- The plate on a door's edge through which the latch bolt slides.
- Datum: latch axis and the plate's front, which lies flush with the door edge.
- Recess: for a plate 57 x 25.4 mm with 6.35 mm corners.
- Wood screws: two, 4 mm, with 90 degree heads 8 mm across, 41.3 mm apart. Heads must lie flush.
- Bolt: 18.5 mm round, with flats 5 mm to the inside and 7.5 mm to the outside of the axis. The plate guides it and stops its shoulder.
- Plunger: half-round, 3 mm radius, centred 6.3 mm to the inside, sliding along the bolt's flat.
- Behind the plate: the latch barrel's flange, 0.8 mm thick, to be joined for good with nothing standing above the front.
- 200,000 a year; visible when the door is open.

The recess fixes the outline, which leaves thickness, opening and fastening to choose. I blank the plate from 2 mm S355 and paint it black over zinc.

One opening serves bolt and plunger with 0.2 mm of clearance round each. The narrowest web beside it is 3.2 mm, more than one and a half thicknesses, so it blanks cleanly.

The screw holes are 5.6 mm with 8 mm countersinks. That leaves a 0.8 mm land under each head instead of a knife edge.

To join the flange, two 2.8 mm pegs are pushed out of the plate's own metal and staked over behind it. They need no rivets and leave only two round marks, 1 mm deep, in front. The pegs sit at opposite corners of the opening, 15 mm above and below the axis, clear of the screws. Their heads stand 0.4 mm behind the flange, so the recess's floor needs a pocket behind each, 4.5 mm across and 0.6 mm deep, for the plate to lie flush.

The model, in OpenSCAD:

```openscad
// Faceplate. The origin is on the latch axis, 60 mm behind the plate's front; x runs into the door, y to the outside and z up.

$fn = 96;

BACKSET = 60;
// faceplate
FACE_W = 25.4;
FACE_H = 57;
FACE_R = 6.35;
FACE_T = 2;
FACE_PITCH = 41.3;
WOOD_HEAD = 8;
FACE_HOLE = 5.6;
CUP_T = 0.8;
PLAY = 0.1;
STAKE_OVER = 0.4;
BOLT_R = 9.25;
BOLT_FLAT = -5;
BOLT_BACK = 7.5;
PLUNGER_R = 3;
PLUNGER_Y = -6.3;
BARREL_R = 11.1;
PEGS = [[8, 15], [-8, -15]];
PEG_D = 2.8;
PEG_HOLE = 3;
eps = 0.01;

staked = true;

// The bolt's flatted round.
module bolt_section(r, flat, back) {
    intersection() {
        circle(r);
        translate([flat, -BARREL_R])
            square([back - flat, 2 * BARREL_R]);
    }
}

module peg() {
    rotate_extrude()
        polygon([
            [0, -eps],
            [PEG_D / 2, -eps],
            [PEG_D / 2, CUP_T],
            [PEG_HOLE / 2 + STAKE_OVER, CUP_T],
            [PEG_D / 2, CUP_T + STAKE_OVER],
            [0, CUP_T + STAKE_OVER]
        ]);
}

module marks() {
    for (p = PEGS)
        translate([p[0], p[1], -eps])
            cylinder(h = FACE_T / 2 + eps, r = PEG_D / 2 + 2 * PLAY);
}

module plunger() {
    hull()
        for (y = [PLUNGER_Y, PLUNGER_Y + 2 * PLUNGER_R])
            translate([y, 0])
                circle(PLUNGER_R + 2 * PLAY);
}

module screw_hole() {
    translate([0, 0, -eps]) {
        cylinder(h = FACE_T + 2 * eps, d = FACE_HOLE);
        // 90 degree countersink
        cylinder(h = WOOD_HEAD / 2 + eps, r1 = WOOD_HEAD / 2 + eps, r2 = 0);
    }
}

module plate() {
    difference() {
        linear_extrude(FACE_T)
            difference() {
                offset(r = FACE_R)
                    square([FACE_W - 2 * FACE_R, FACE_H - 2 * FACE_R], center = true);
                bolt_section(BOLT_R + 2 * PLAY, BOLT_FLAT - 2 * PLAY, BOLT_BACK + 2 * PLAY);
                plunger();
            }
        for (side = [-1, 1])
            translate([0, side * FACE_PITCH / 2, 0])
                screw_hole();
    }
}

// Drawn flat with the front at z = 0, then stood up facing -x.
translate([-BACKSET, 0, 0])
    rotate([90, 0, 90])
        difference() {
            union() {
                plate();
                if (staked)
                    for (p = PEGS)
                        translate([p[0], p[1], FACE_T])
                            peg();
            }
            if (staked)
                marks();
        }
```
